- Holds a round lamp above a robot's plastic cover and leads its wire inside, out of the rain.
- Heights count from the top of the lamp's mounting boss.
- Boss: 32 mm across, with a 10.5 mm hole through a 4 mm floor. An M10 × 1 nut, 5 mm thick, goes on from below.
- Lamp: its axis is at 35 mm. Underneath it has a flat seat, 15 mm across, at 20 mm, and above that an M10 × 1 thread 9 mm deep, which opens into the lamp.
- Wire: 3 mm.
- Someone will use the lamp as a handle: allow 100 N sideways at its axis.
- A fitter must be able to tighten it with an ordinary spanner.
- Quantity: 180 a year.

Both neighbours offer M10 × 1, so the stalk is a short turned post with that thread at each end and a 5 mm bore for the 3 mm wire. I take 6061 bar.

The lower end is 11 mm long, threaded to 1.5 mm below the collar: 4 for the boss's floor, 5 for the nut and 2 over. Above it a collar 5 mm thick spreads the clamping on the boss. It is milled to a 17 mm hexagon, so the part that carries the load also takes the spanner.

The neck is 14 mm across, which fits the lamp's 15 mm seat, and its shoulder at 20 mm meets that seat. A 2 mm undercut below the upper thread lets the shoulder close fully. The thread ends at 28 mm, 1 mm short of the lamp's inside.

The weakest place is the lower thread's core, 8.8 mm across with the bore in it: 100 N × 35 mm over 59 mm³ makes 59 MPa, well within the alloy.

The part in CadQuery (millimetres):

```python
"""Lamp stalk."""

import math

import cadquery as cq

LAMP_HEIGHT = 35
LAMP_SEAT = 15  # from the lamp's axis to the spot face for its stalk
STALK_FOOT, STALK_TOP, STALK_FLATS, STALK_COLLAR = -11, LAMP_HEIGHT - LAMP_SEAT, 17, 5
LAMP_STALK = [
    (2.5, STALK_FOOT),
    (5 - 0.7, STALK_FOOT),
    (5, STALK_FOOT + 0.7),
    (5, 0),
    (9.5, 0),
    (9.5, STALK_COLLAR - 0.5),
    (9.5 - 0.5, STALK_COLLAR),
    (7, STALK_COLLAR),
    (7, STALK_TOP - 0.3),
    (7 - 0.3, STALK_TOP),
    (4.3, STALK_TOP),
    (4.3, STALK_TOP + 2),
    (5, STALK_TOP + 2),
    (5, STALK_TOP + 8 - 0.7),
    (5 - 0.7, STALK_TOP + 8),
    (2.5, STALK_TOP + 8),
]

hexagon = (
    cq.Workplane("XY")
    .polygon(6, STALK_FLATS / math.cos(math.pi / 6))
    .extrude(LAMP_HEIGHT, both=True)
)

stalk = (
    cq.Workplane("XZ")
    .polyline(LAMP_STALK)
    .close()
    .revolve(360, (0, 0), (0, 1))
    .intersect(hexagon)
)

result = stalk
```
